Rainwater may stand on the flat aluminium frame round a delivery robot's load tub, and must not run down through the gap onto electronics below. The frame's opening measures 444 x 504 mm with 49 mm corners; the tub, lowered in from above, has there an outside of 440 x 500 mm with 47 mm corners, and its walls lean inward by 1.2 degrees toward the floor. Above the frame there are about 17 mm of height under the tub's rim, and 12 mm of flat width beside the opening. One is needed for each of 100 robots a year, and the tub must still lift out for repair.

The gap is 2 mm all round, and a formed tub never keeps that exactly, so the seal has to be soft. I take closed-cell EPDM foam, which doesn't soak up water, 8 mm thick with an adhesive back.

It is die-cut as one closed ring. A strip would be cheaper in foam, but it has a joint, and a joint in a dam leaks. The ring is 11.5 mm wide: 7.5 mm stick to the frame and 4 mm stand out over the opening. The tub's wall pushes that lip back by 2 mm, which is the seal.

The leaning walls help. The lower part of the tub passes without touching, and only the last 100 mm or so of its way rub on the foam, so the lip isn't torn off.

The part in OpenSCAD (millimetres):

```openscad
// Tub seal.
// Shuts the gap between the top frame and the tub's wall.

$fn = 180;

WAIST_Z = 496;
BAY_HALF = 218;
BAY_SPAN = [-346, 150];
BAY_R = 45;
BAY_DRAFT = 1.2;
RIM_Z = 516;
SEAL_T = 8;
eps = 0.01;

module oblong(u0, u1, v0, v1, r) {
    offset(r = r)
        translate([u0 + r, v0 + r])
            square([u1 - u0 - 2 * r, v1 - v0 - 2 * r]);
}

module bay_outline(z, grow) {
    g = grow - (RIM_Z - z) * tan(BAY_DRAFT);
    oblong(-BAY_HALF - g, BAY_HALF + g, BAY_SPAN[0] - g, BAY_SPAN[1] + g, BAY_R + g);
}

module tub_seal() {
    difference() {
        linear_extrude(height = SEAL_T)
            bay_outline(WAIST_Z, 12);
        translate([0, 0, -eps])
            linear_extrude(height = SEAL_T + 2 * eps)
                bay_outline(WAIST_Z, 0.5);
    }
}

tub_seal();
```
